800 a year are needed of the small driving gear on the motor that turns a heavy robot arm about its base. Distances run along the shaft from the motor's flange.

- Motor shaft: 35 mm, from a shoulder at 8 mm to its end at 65 mm; a 10 × 8 mm key lies from 14 to 57 mm, 5 mm deep in the shaft. The end has an M10 thread, 22 mm deep.
- Driven gear: module 2, 118 teeth, 20° pressure angle, 143 mm from the shaft's axis, with its teeth at 95 to 121 mm.
- A lip seal for a 55 mm shaft sits in the housing at 21 to 30 mm and keeps grease from the motor. The motor is fitted with this part already on it, so all of it beyond the seal must pass through the lip.
- Peak torque 74 N·m; about 3,400 rpm.

The centre distance settles the teeth: 143 − 118 = 25 at module 2. Their tips are 54 mm across, so when the motor goes in they stretch the seal's lip no further than its 55 mm track does. Relaxed, the lip is a millimetre or more narrower than the track and drags over the teeth. As drawn, their edges are sharp and would cut it. Before the part is made, the edges along the tips need a smooth rounding of 0.3 mm, and those at both ends of the tips one of 1 mm; teeth and lip must be greased when the motor goes in. The teeth run from 93 to 123 mm and cover the mating teeth with 2 mm over at each end, so the rounded ends lie clear of the mesh.

The same piece carries the seal's track, a ground 55 mm cylinder. Between track and teeth is a 43 mm relief, below the 45 mm tooth root, where the hob runs out. A sharp edge at the track's end would cut the lip or fold it back as the motor goes in. So that end has a smooth 20° lead-in, from 55 down to 51 mm across over the last 5.5 mm, with a 3 mm rounding where it leaves the track. The 35 mm bore stops at 65 mm, before the relief, and only an 11 mm screw hole goes on. The relief is then nearly solid, and the tooth force of about 3,150 N bends it with only 15 MPa.

Case-hardened 16MnCr5 gives hard teeth and a hard track. The keyway is blind and ends at 60 mm. Against a square wall there, a slotting tool could not run out and break its chip. So the bore has a groove 44 mm across, from 60 to 65 mm, which clears the keyway's corners at 42.8 mm; it leaves 5.5 mm of wall under the track. One long M10 screw through the middle draws the pinion onto the shaft.

The model, in CadQuery:

```python
"""Swivel pinion."""

import math
import cadquery as cq

BACKLASH = 0.08
MODULE, COUNT = 2, 25  # spur teeth about z; a tooth stands on +x
Z0, Z1 = 93, 123  # the teeth's heights
PITCH_R = MODULE * COUNT / 2
TIP_R = PITCH_R + MODULE

BOTTOM = 9
SEAL_R = 55 / 2
SHAFT_R = 35 / 2
SCREW_R = 11 / 2
REACH = 65  # of the shaft
LEAD = 0.5

SWIVEL_RELIEF = (43, 72, Z0)  # where the hob runs out
SWIVEL_LEAD = (2, -5.5, 3)  # the lip's way onto the track, at 20 degrees: its drop, its run, the radius where it leaves the track
SWIVEL_RUNOUT = (44, REACH - 5, REACH)  # where the slotting tool runs out

KEY_WIDTH, KEY_HEIGHT, KEY_SUNK = 10, 8, 5
KEY_ROOF = SHAFT_R - KEY_SUNK + KEY_HEIGHT + 0.3


def polar(r, angle):
    return r * math.cos(angle), r * math.sin(angle)


def involute_half(module, count, r):
    """Half the angle of a tooth at radius r, for a pressure angle of 20 degrees."""
    inv = lambda a: math.tan(a) - a
    base = module * count / 2 * math.cos(math.radians(20))
    return (math.pi / 2 - BACKLASH / module) / count + inv(math.radians(20)) - inv(math.acos(min(base / r, 1)))


def tooth_gap():
    """The gap between two spur teeth, on +x, with the root that a hob leaves."""
    tip, depth = 0.38 * MODULE, 0.87 * MODULE
    offset = math.pi * MODULE / 4 + BACKLASH / 2 - depth * math.tan(math.radians(20)) - tip / math.cos(math.radians(20))
    flank = []
    for lean in map(math.radians, (0, 25, 50, 70)):
        along, up = depth * math.tan(lean) + tip * math.sin(lean), PITCH_R - depth - tip * math.cos(lean)
        flank.append((math.hypot(along, up), math.atan2(along, up) - (depth * math.tan(lean) - offset) / PITCH_R))
    flank += [(r, math.pi / COUNT - involute_half(MODULE, COUNT, r)) for r in (PITCH_R + MODULE * k for k in (-0.4, 0, 0.6, 1.2))]
    left = [polar(r, a) for r, a in flank]
    right = [polar(r, -a) for r, a in reversed(flank)]
    return (
        cq.Workplane("XY", origin=(0, 0, Z0))
        .moveTo(*left[0])
        .spline(left[1:], includeCurrent=True)
        .lineTo(*right[0])
        .spline(right[1:], includeCurrent=True)
        .close()
        .extrude(Z1 - Z0)
    )


relief_r, relief_z = SWIVEL_RELIEF[0] / 2, SWIVEL_RELIEF[1]
runout_r, runout_z = SWIVEL_RUNOUT[0] / 2, SWIVEL_RUNOUT[1]
drop, run, edge = SWIVEL_LEAD

SWIVEL_PINION = [
    (SEAL_R - LEAD, BOTTOM),
    (SEAL_R, BOTTOM + LEAD),
    (SEAL_R, relief_z + run),
    (SEAL_R - drop, relief_z),
    (relief_r, relief_z),
    (relief_r, Z0),
    (TIP_R - LEAD, Z0),
    (TIP_R, Z0 + LEAD),
    (TIP_R, Z1 - LEAD),
    (TIP_R - LEAD, Z1),
    (SCREW_R + LEAD, Z1),
    (SCREW_R, Z1 - LEAD),
    (SCREW_R, REACH + LEAD),
    (SCREW_R + LEAD, REACH),
    (runout_r, REACH),
    (runout_r, runout_z),
    (SHAFT_R + LEAD, runout_z),
    (SHAFT_R, runout_z - LEAD),
    (SHAFT_R, BOTTOM + LEAD),
    (SHAFT_R + LEAD, BOTTOM),
]

pinion = (
    cq.Workplane("XZ")
    .polyline(SWIVEL_PINION)
    .close()
    .revolve(360, (0, 0), (0, 1))
    .edges(cq.selectors.NearestToPointSelector((0, 0, relief_z + run)))
    .fillet(edge)
)

gap = tooth_gap().val()
gaps = (
    cq.Workplane("XY")
    .polarArray(0, 180 / COUNT, 360, COUNT)
    .eachpoint(lambda loc: gap.moved(loc))
)

# the keyway is blind: a slotting tool cuts it
keyway = (
    cq.Workplane("XY", origin=(0, 0, BOTTOM))
    .box(KEY_ROOF, KEY_WIDTH, runout_z - BOTTOM, centered=(False, True, False))
)

result = pinion.cut(gaps).cut(keyway)
```
